- 800 a year are needed: four corner uprights in each machine cabinet.
- Each stands on a 2 mm mild steel floor pan and reaches the underside of the deck, 683 mm higher.
- Mild steel rails, 40 mm square, are welded to two adjacent faces, centred 20 and 663 mm above the pan. Rail and post faces must lie flush.
- A side skin is held on an outer face by one M4 screw, on the face's centre line, 333 mm above the pan. Nobody can reach behind that face after welding.
- Load: at worst two diagonal posts share the whole machine and its boards, 190 kg, or 932 N each.
- Indoors, dry.

Flush joints with 40 mm rails ask for a 40 mm square section, and welding to mild steel asks for the same metal. I take S235 square tube, 40 x 40 x 2.5 mm, sawn to 683 mm.

Strength does not decide the wall. The section is about 363 mm², so 932 N gives 2.6 MPa. A solid bar would add weight for nothing.

The skin's screw needs a thread in a wall that can be reached from one side only. A 6.1 mm hole, 333 mm up, takes an M4 blind rivet nut. It goes through the outer wall alone, so the other three faces stay whole.

Everything else is left off. Two square saw cuts and one drilled hole make the piece, and the same post serves all four corners by turning it.

CAD program (CadQuery, mm):

```python
"""Post."""

import cadquery as cq

RIGHT = (1, 0, 0)
PAN_Z, PAN_T = 80, 2  # floor clearance
DECK_Z = 765
TUBE, TUBE_WALL, TUBE_R = 40, 2.5, 4
FRAME_Z = PAN_Z + PAN_T
RIVET_HOLE = 6.1
SIDE_SCREW_Z = 415


def drilled(body, points, out, d, depth):
    """Holes from points on a face that looks toward out."""
    for p in points:
        body = body.cut(cq.Workplane(cq.Plane(origin=p, normal=out)).circle(d / 2).extrude(-depth))
    return body


def tube(length):
    bore = TUBE - 2 * TUBE_WALL
    outer = cq.Workplane("XY").rect(TUBE, TUBE).extrude(length).edges("|Z").fillet(TUBE_R)
    inner = cq.Workplane("XY").rect(bore, bore).extrude(length).edges("|Z").fillet(TUBE_R - TUBE_WALL)
    return outer.cut(inner)


post = tube(DECK_Z - FRAME_Z)
post = drilled(post, [(TUBE / 2, 0, SIDE_SCREW_Z - FRAME_Z)], RIGHT, RIVET_HOLE, TUBE_WALL)

result = post
```
